- Job: take the drive from a motor pinion at a right angle and pass it to a parallel wheel.
- Datum: the axis of a fixed 2 mm steel pin, and the seat the gear turns on (height 0).
- Driver: acetal pinion, 8 teeth, module 0.5, 20 degrees, shift +0.45, tip 5.3 mm. Its axis crosses the pin's at height 5.2; it covers radii 5.5 to 10 mm. Ratio 3.875.
- Driven: acetal wheel, 36 teeth, module 0.5, 20 degrees, shift -0.4, tip 18.8 mm, 11.25 mm away, at heights 4.1 to 6.3. Ratio 4. It is slid on from above.
- Another gear's 4 mm hub rests on this one at height 6.9.
- The case leaves a radius of 9.2 mm.
- 4,260 rpm; 7 mN m at stall; greased.
- 300,000 a year.

The two ratios give 31 face teeth and a 9-tooth pinion, moulded as one piece. Both partners are acetal, so this gear is PA6.

A face tooth changes shape with its radius. Here the pressure angle runs from 14 degrees at 7.5 mm to 33 degrees at 8.7 mm, where the tip is only 0.2 mm wide. The face therefore stops at 1.2 mm, which is ample for 7 mN m. The tips end at height 3.5, 0.6 mm below the wheel that passes over them.

The pinion rises from there to height 6.9, and its end carries the next gear. Its last 0.3 mm tapers, so the wheel slides into mesh. The bore is 2.08 mm on the 2 mm pin.

The disc is 1.2 mm thick. Three gates around it fill it evenly and keep it round; they tear off in wells 0.3 mm deep.

The model, in FreeCAD:

```python
"""Crown gear. Z = 0 is the disc's underside, 0.6 mm above the seat. CROWN_SEAT, CROWN_LEVEL and CROWN_TOP are measured from the motor pinion's axis."""

import math

import FreeCAD as App
import Part
from FreeCAD import Vector


class Teeth:
    def __init__(self, count, module, pressure_angle, shift, tip_d, foot_d):  # at foot_d the flanks run into a full round root
        self.count, self.module, self.pressure_angle = count, module, pressure_angle
        self.shift, self.tip_d, self.foot_d = shift, tip_d, foot_d


MOTOR_PINION = Teeth(8, 0.5, 20, 0.45, 5.3, 3.55)
CROWN_TEETH = 31
PINION = Teeth(9, 0.5, 20, 0.4, 5.8, 3.95)  # long tips keep a contact ratio of 1.2 with all play taken up
BACKLASH = 0.1
TOOTH_LEAD, TOOTH_LEAD_SCALE = 0.3, 0.88  # the pinion's end tapers, so that the wheel slides into mesh
CROWN_RATIO = CROWN_TEETH / MOTOR_PINION.count
PIN_D = 2
RUNNING_BORE = PIN_D + 0.08
LEAD_IN = 0.3
HUB_D = 4  # it turns on the seat
CROWN_SEAT, CROWN_LEVEL, CROWN_DISC, CROWN_TOP = -5.2, -4.6, 1.2, 1.7
CROWN_IN_R, CROWN_OUT_R, CROWN_LAND = 7.5, 8.7, 0.1
CROWN_ROOT, CROWN_TIP = 1.7, 2.9  # over the disc's underside
GATES, GATE_R, WELL_D, WELL_DEPTH = 3, 4.2, 2, 0.3  # the gates lie in wells


def polar(radius, angle):
    return radius * math.cos(angle), radius * math.sin(angle)


def bore(d, low, high, lead_low):
    """The room of a round hole along z, with a lead-in at its lower mouth."""
    lead = Part.makeCone(d / 2 + lead_low, d / 2, lead_low, Vector(0, 0, low))
    return lead.fuse(Part.makeCylinder(d / 2, high - low - lead_low, Vector(0, 0, low + lead_low)))


def base_radius(teeth):
    return teeth.module * teeth.count / 2 * math.cos(math.radians(teeth.pressure_angle))


def flank_angle(teeth, radius):
    """The pressure angle at this radius. Inside the base circle the flank is radial."""
    return math.acos(min(1, base_radius(teeth) / radius))


def half_tooth_angle(teeth, radius):
    """Half the angle that an involute tooth takes up at this radius."""
    alpha, local = math.radians(teeth.pressure_angle), flank_angle(teeth, radius)
    thickness = teeth.module * (math.pi / 2 + 2 * teeth.shift * math.tan(alpha)) - BACKLASH / 2
    return thickness / (teeth.module * teeth.count) + (math.tan(alpha) - alpha) - (math.tan(local) - local)


def root_radius(teeth):
    """The bottom of the arc that joins two flanks at a tangent."""
    foot_r = teeth.foot_d / 2
    gap = math.pi / teeth.count - half_tooth_angle(teeth, foot_r)
    lean = gap + flank_angle(teeth, foot_r)
    return foot_r * (math.cos(gap) - math.sin(gap) * (1 - math.sin(lean)) / math.cos(lean))


def toothed(teeth):
    """A spur gear's outline. One tooth points along +x."""
    base_r, foot_r, tip_r = base_radius(teeth), teeth.foot_d / 2, teeth.tip_d / 2
    start_r = max(base_r, foot_r)
    radii = [start_r + (tip_r - start_r) * (k / 4) ** 1.5 for k in range(5)]
    flank = [(r, half_tooth_angle(teeth, r)) for r in radii]
    foot, step = flank[0][1], 2 * math.pi / teeth.count

    def point(radius, angle):
        return Vector(*polar(radius, angle), 0)

    def spline(points):
        curve = Part.BSplineCurve()
        curve.interpolate(points)
        return curve.toShape()

    edges = []
    for at in (k * step for k in range(teeth.count)):
        rising = [point(r, at - half) for r, half in flank]
        falling = [point(r, at + half) for r, half in reversed(flank)]
        if foot_r < base_r:
            edges.append(Part.makeLine(point(foot_r, at - foot), rising[0]))
        edges.append(spline(rising))
        edges.append(Part.Arc(rising[-1], point(tip_r, at), falling[0]).toShape())
        edges.append(spline(falling))
        if foot_r < base_r:
            edges.append(Part.makeLine(falling[-1], point(foot_r, at + foot)))
        edges.append(Part.Arc(point(foot_r, at + foot), point(root_radius(teeth), at + step / 2), point(foot_r, at + step - foot)).toShape())
    return Part.Wire(edges)


def pinion_on_wheel(teeth, height):
    """A compound gear's pinion, with its free end tapered."""
    outline = toothed(teeth)
    straight = Part.Face(outline).extrude(Vector(0, 0, height - TOOTH_LEAD))
    start = outline.translated(Vector(0, 0, height - TOOTH_LEAD))
    end = outline.copy()
    end.scale(TOOTH_LEAD_SCALE)
    end.translate(Vector(0, 0, height))
    return straight.fuse(Part.makeLoft([start, end], True, True)).removeSplitter()


def gate_wells():
    """The rooms of the dimples in which the pin gates tear off."""
    return [
        Part.makeCone(WELL_D / 2 + WELL_DEPTH, WELL_D / 2, WELL_DEPTH, Vector(*polar(GATE_R, 2 * math.pi * k / GATES), 0))
        for k in range(GATES)
    ]


def crown_section(radius):
    """The corners of a face gear's tooth at this radius: the rack that rolls on the motor pinion there."""
    rolling_r = radius / CROWN_RATIO
    slope = math.tan(flank_angle(MOTOR_PINION, rolling_r))
    half = rolling_r * (math.pi / MOTOR_PINION.count - half_tooth_angle(MOTOR_PINION, rolling_r)) - BACKLASH / 2
    root, tip = (half + (-CROWN_LEVEL - z - rolling_r) * slope for z in (CROWN_ROOT, CROWN_TIP))
    return (-root, CROWN_ROOT), (root, CROWN_ROOT), (tip, CROWN_TIP), (-tip, CROWN_TIP)


def circles(shape, radius, z):
    """The shape's round edges of this radius at this height."""
    return [
        e for e in shape.Edges
        if isinstance(e.Curve, Part.Circle) and abs(e.Curve.Radius - radius) < 1e-5 and abs(e.Curve.Center.z - z) < 1e-5
    ]


hub, height = CROWN_LEVEL - CROWN_SEAT, CROWN_TOP - CROWN_LEVEL
sections = []
for radius in (CROWN_IN_R, (CROWN_IN_R + CROWN_OUT_R) / 2, CROWN_OUT_R):
    corners = [Vector(radius, y, z) for y, z in crown_section(radius)]
    sections.append(Part.makePolygon(corners + corners[:1]))
tooth = Part.makeLoft(sections, True, False)

gear = Part.makeCylinder(CROWN_OUT_R + CROWN_LAND, CROWN_ROOT)
gear = gear.cut(Part.makeCylinder(CROWN_IN_R - CROWN_LAND, CROWN_ROOT, Vector(0, 0, CROWN_DISC)))
gear = gear.makeFillet(LEAD_IN, circles(gear, CROWN_IN_R - CROWN_LAND, CROWN_DISC))
gear = gear.fuse(Part.makeCylinder(HUB_D / 2, hub, Vector(0, 0, -hub))).removeSplitter()
gear = gear.makeFillet(LEAD_IN, circles(gear, HUB_D / 2, 0))
gear = gear.fuse(Part.makeCylinder(PINION.tip_d / 2 + CROWN_LAND, CROWN_TIP)).removeSplitter()  # the pinion's teeth start above the crown's
gear = gear.fuse([tooth.rotated(Vector(0, 0, 0), Vector(0, 0, 1), k * 360 / CROWN_TEETH) for k in range(CROWN_TEETH)]).removeSplitter()
gear = gear.fuse(pinion_on_wheel(PINION, height)).removeSplitter()  # its end carries the next gear
gear = gear.cut([bore(RUNNING_BORE, -hub, height, LEAD_IN), *gate_wells()]).removeSplitter()

result = gear
Part.show(result)
```
